The lower skin of a drone's right outer wing comes in two lengths of 1.15 mm polycarbonate, which butt 815 mm from the panel's root. Design the piece that joins them from inside, so that the joint is as strong as the skin and the outside stays smooth. At the joint the section is NACA 4413 on a chord of 419 mm. Its leading edge lies 12.5 mm aft of the root's, and the chord shrinks by 0.084 mm for each millimetre outward. A web stands across the wing 295 mm aft of the root's leading edge. Foam fills the bay up to 798 mm from the root, and a rib starts at 833 mm. A spar tube of 40 mm runs along the panel 176 mm aft of the root's leading edge, 7 mm above the inside of the lower skin. Surfaces reach 50 °C. We need 60 a year.

The joint has to carry whatever the skin can: 1.15 mm at about 60 MPa, or 69 N per millimetre of seam. A bonded lap at a cautious 5 MPa needs 14 mm on each side. I make the strap 30 mm wide, 15 a side, which also fits between foam and rib.

It lines the lower skin from the leading edge back to the web, with 0.15 mm left for adhesive. The surface curves tightly at the front and tapers along the span, so a flat strip would have to be forced into place and would stress the bond. Printed in PA12, it has the right shape from the start and needs no tool at 60 a year. The wall is 6 mm at the seam and thins to 1.5 mm at both edges, since nylon is the softer of the two. Printed PA12 bears about 35 MPa at 50 °C, so a strap of 1.5 mm throughout would give way at 52 N/mm in a straight pull, and at as little as 13 N/mm because the skin pulls 1.5 mm to one side of its middle and bends it. At 6 mm the skin pulls 3.7 mm to one side. The wall bears 6 × 35 = 210 N/mm in a pull alone, and 35 × 6² / 4 = 315 N mm per millimetre in bending alone. The 69 N/mm takes (69 / 210)² + 69 × 3.7 / 315 = 0.92 of the two together, so the strap holds. It clears the spar by 0.8 mm.

CAD program (FreeCAD, mm):

```python
"""Skin strap right."""

import math

import FreeCAD as App
import Part
from FreeCAD import Vector

SKIN = 1.15
GLUE = 0.15
EDGE = 1
CHORD = 487
WING_FOIL = (0.13, 0.04)  # thickness and camber: NACA 4413
PANEL, TIP_SWEEP, TIP_CHORD = 1560, 24, 356
SKIN_JOINT_Y, SKIN_STRAP = 815, (30, 1.5, 6)  # the lower skin is in two lengths, lapped by a strap, so that its hatch can be routed; the strap's width, and its wall at the edges and at the seam
WEB_X = 295


class Station:
    def __init__(self, y, nose, chord, foil):
        self.y, self.nose, self.chord, self.foil = y, nose, chord, foil


def outer_at(y):
    return Station(y, TIP_SWEEP * y / PANEL, CHORD + (TIP_CHORD - CHORD) * y / PANEL, WING_FOIL)


def height(station, x, side):
    """The upper (1) or lower (-1) surface of a NACA four-digit section at x."""
    (thick, camber), s = station.foil, max(x - station.nose, 0) / station.chord
    half = 5 * thick * (0.2969 * math.sqrt(s) - 0.126 * s - 0.3516 * s**2 + 0.2843 * s**3 - 0.1036 * s**4)
    mean = camber / 0.16 * (0.8 * s - s * s) if s < 0.4 else camber / 0.36 * (0.2 + 0.8 * s - s * s)
    return station.chord * (mean + side * half) + side * EDGE * s


def surface(station, side, inset=0, reach=1, start=0):
    """That surface as a spline from start to reach (parts of the chord), moved inward by inset."""
    points = []
    for k in range(17):
        u = math.sqrt(start) + (math.sqrt(reach) - math.sqrt(start)) * k / 16
        xs = [station.nose + station.chord * v * v for v in (u, u + 1e-6)]
        here, ahead = [Vector(x, station.y, height(station, x, side)) for x in xs]
        way = (ahead - here).normalize() if u else Vector(0, 0, side)
        points.append(here + Vector(way.z, 0, -way.x) * (side * inset))
    curve = Part.BSplineCurve()
    curve.interpolate(Points=points, Parameters=[float(k) for k in range(17)])
    return curve


def foil_wire(station, inset=0, reach=1):
    upper, lower = [surface(station, side, inset, reach) for side in (1, -1)]
    return Part.Wire([upper.toShape(), Part.makeLine(upper.EndPoint, lower.EndPoint), lower.toShape()])


def foil_body(stations, inset=0, reach=1):
    return Part.makeLoft([foil_wire(s, inset, reach) for s in stations], True, len(stations) < 4)


def foil_plug(stations, end_x, inset=SKIN + GLUE):
    """What fills the skins as far back as end_x."""
    behind = Part.makeBox(CHORD, PANEL, CHORD, Vector(end_x, 0, -CHORD / 2))
    return foil_body(stations, inset, 0.9).cut(behind)


def above_strap(part):
    """The outline of the room over the strap, at that part of its half width from the seam."""
    wide, edge, seam = SKIN_STRAP
    station, wall = outer_at(SKIN_JOINT_Y + part * wide / 2), seam - (seam - edge) * abs(part)
    curve = surface(station, -1, SKIN + GLUE + wall, 0.9, 0 if part else 0.004)  # the full wall fills the nose's radius, so its curve starts just behind
    first, last = curve.StartPoint, curve.EndPoint
    points = [last, *(Vector(x, station.y, z) for x, z in ((last.x, 60), (0, 60), (0, 0))), first]
    return Part.Wire([curve.toShape(), *(Part.makeLine(a, b) for a, b in zip(points, points[1:]))])


def make_skin_strap():
    """Thickest at the seam, where it alone carries the skin's pull."""
    strap = foil_plug([outer_at(SKIN_JOINT_Y + s * SKIN_STRAP[0] / 2) for s in (-1, 1)], WEB_X - GLUE)
    return strap.cut(Part.makeLoft([above_strap(part) for part in (-1.1, 0, 1.1)], True, True))


result = make_skin_strap()
Part.show(result)
```
